- Lifts a rubber washer off the hot valve's seat when the handle turns.
- Datum: the seat's crown, valve shut, height up. The crown is 14.5 mm across; an 18 mm flange lies 2.2 mm below it.
- Washer: 15 mm across, 3 mm thick, squeezed 0.4 mm when shut, held by an M4 × 12 screw. The stem should follow 1.2 mm of wear, then stop on the flange.
- The bonnet has a right-hand, two-start 5/8-8 stub Acme thread from 11 to 25 mm, a ceiling at 30 mm, then an 11.1 mm bore and packing. The stem enters from below and stops after rising 1.6 mm.
- The handle has a socket of 20 involute splines, module 0.5, pressure angle 25°, under a web at 68 mm, and its own M4 screw from above.
- 8.5 Nm at the handle; water to 60 °C.
- 20,000 a year.

The stem is turned from CW617N rod, with the thread chased and the splines hobbed.

Its foot is a cup, 17 mm outside and 15.2 mm inside, which keeps the washer from spreading. The cup is 3.6 mm deep, so its lip reaches the flange after 1.2 mm of follow-up.

The Acme thread is 12.5 mm long, with run-outs at 13.4 mm diameter. The shoulder above it stands 1.59 mm under the ceiling when shut: a quarter turn of the 6.35 mm lead.

The shank is 11 mm, smooth for the packing. The splines are 10.6 mm over their tips, so the packing slips over them unharmed. The hob runs out into an 8.5 mm neck. That is the weakest place, since the M4 hole runs through it: 8.5 Nm gives 74 MPa of shear.

The model, in FreeCAD:

```python
"""Hot stem, height up from the floor of its washer cup, which stands 2.6 mm above the seat's crown with the valve shut.

tower_z, partition_z, lever_z and stem_z are heights in the faucet's body, where the crown stands at 18.5; ceiling counts from tower_z.
"""

import FreeCAD as App
import Part
from FreeCAD import Vector
from math import acos, cos, pi, radians, sin, tan

edge = 0.5
play = 0.1
screw_d = 4
tower_z = 40.5
partition_z = 14
seat_flange = 2.3
seat_height = 4.5
collar_d = 29
ceiling = 8
lever_z = 89
lever_web = 2.5
stem_d, turn = 11, 90
stem_thread, stem_pitch, starts, flank, backlash, root_clearance = 25.4 * 5 / 8, 25.4 / 8, 2, 14.5, 0.08, 0.3
lead = stem_pitch * starts
lift = lead * turn / 360
thread_mean, thread_minor = stem_thread - 0.3 * stem_pitch, stem_thread - 0.6 * stem_pitch
thread_root = thread_minor - root_clearance
washer_d = 15
washer_t = 3
washer_squeeze = 0.4
overtravel = 1.2  # follow-up past shut for the washer's wear, until the cup's lip lands on the seat's flange
cup_d, foot_h, stem_neck_d, stem_thread_from, stem_thread_to = 17, 3, 13.4, 8.5, 21
cup_depth = washer_t - washer_squeeze + seat_height - seat_flange - overtravel
splines, module, spline_flank, spline_backlash, spline_length, spline_neck, pilot_d = 20, 0.5, 25, 0.05, 7, 5, 8.5
spline_d = 10.6  # stub teeth, which the packing slips over
tap_depth, tap_drill_d, tap_drill_depth = 10.5, 3.3, 13
stem_z = partition_z + seat_height - washer_squeeze + washer_t
stem_shoulder = tower_z + ceiling - lift - stem_z
stem_top = lever_z - lever_web - stem_z
spline_z = stem_top - spline_length


def half(*points):
    """Half section through (diameter, z) points."""
    corners = [Vector(d / 2, 0, z) for d, z in points]
    return Part.makePolygon(corners + corners[:1])


def spline_points(root_d, tip_d):
    """Outline of the involute splines."""
    pitch_r = splines * module / 2

    def involute(r):
        angle = acos(min(pitch_r * cos(radians(spline_flank)) / r, 1))
        return tan(angle) - angle

    side = [(r, (pi * module / 2 - spline_backlash) / (2 * pitch_r) + involute(pitch_r) - involute(r)) for r in (root_d / 2, pitch_r, tip_d / 2)]
    tooth = [(r, -a) for r, a in side] + side[::-1]
    return [Vector(r * cos(a + 2 * pi * k / splines), r * sin(a + 2 * pi * k / splines), spline_z) for k in range(splines) for r, a in tooth]


def groove_width(d):
    """Width of the Acme groove at diameter d."""
    return stem_pitch / 2 + backlash + (d - thread_mean) * tan(radians(flank))


def acme_grooves(floor, start, end):
    """The thread's grooves between two heights, turn by turn."""
    mouth = 2 * thread_mean - floor
    sides = [(d, way * groove_width(d) / 2) for d, way in ((floor, -1), (mouth, -1), (mouth, 1), (floor, 1))]
    sweep = Part.BRepOffsetAPI.MakePipeShell(Part.makeHelix(lead, lead, thread_mean / 2))
    sweep.setBiNormalMode(Vector(0, 0, 1))
    sweep.add(half(*sides))
    sweep.build()
    sweep.makeSolid()
    one_turn = sweep.shape()
    heights = [k * stem_pitch for k in range(10)]
    span = Part.makeBox(collar_d, collar_d, end - start, Vector(-collar_d / 2, -collar_d / 2, start))
    return [one_turn.translated(Vector(0, 0, z)).common(span) for z in heights if start - lead < z < end]


def stem_blank():
    cup_bore, neck_z = washer_d + 2 * play, spline_z - spline_neck
    section = half(
        (0, 0), (cup_bore, 0), (cup_bore, -cup_depth), (cup_d, -cup_depth), (cup_d, foot_h), (stem_neck_d, foot_h),
        (stem_neck_d, stem_thread_from), (stem_thread, stem_thread_from), (stem_thread, stem_thread_to - 2 * edge),
        (stem_neck_d, stem_thread_to), (stem_neck_d, stem_shoulder), (stem_d, stem_shoulder), (stem_d, neck_z - edge),
        (stem_d - 2 * edge, neck_z), (pilot_d, neck_z), (pilot_d, spline_z), (spline_d, spline_z),
        (spline_d, stem_top - (spline_d - pilot_d) / 2), (pilot_d, stem_top), (0, stem_top))
    blank = Part.Face(section).revolve(Vector(0, 0, 0), Vector(0, 0, 1), 360)
    for z, way in ((stem_top, -1), (0, 1)):
        for d, depth in ((tap_drill_d, tap_drill_depth), (screw_d, tap_depth)):
            blank = blank.cut(Part.makeCylinder(d / 2, depth, Vector(0, 0, z), Vector(0, 0, way)))
    return blank


outline = spline_points((splines - 2.5) * module, stem_d)
spline_core = Part.Face(Part.makePolygon(outline + outline[:1])).extrude(Vector(0, 0, spline_length))
spline_gaps = Part.makeCylinder(stem_d, spline_length, Vector(0, 0, spline_z)).cut(spline_core)

stem = stem_blank().cut(spline_gaps)
for groove in acme_grooves(thread_root, stem_thread_from - 1, stem_thread_to + 1):
    stem = stem.cut(groove)

result = stem
Part.show(result)
```
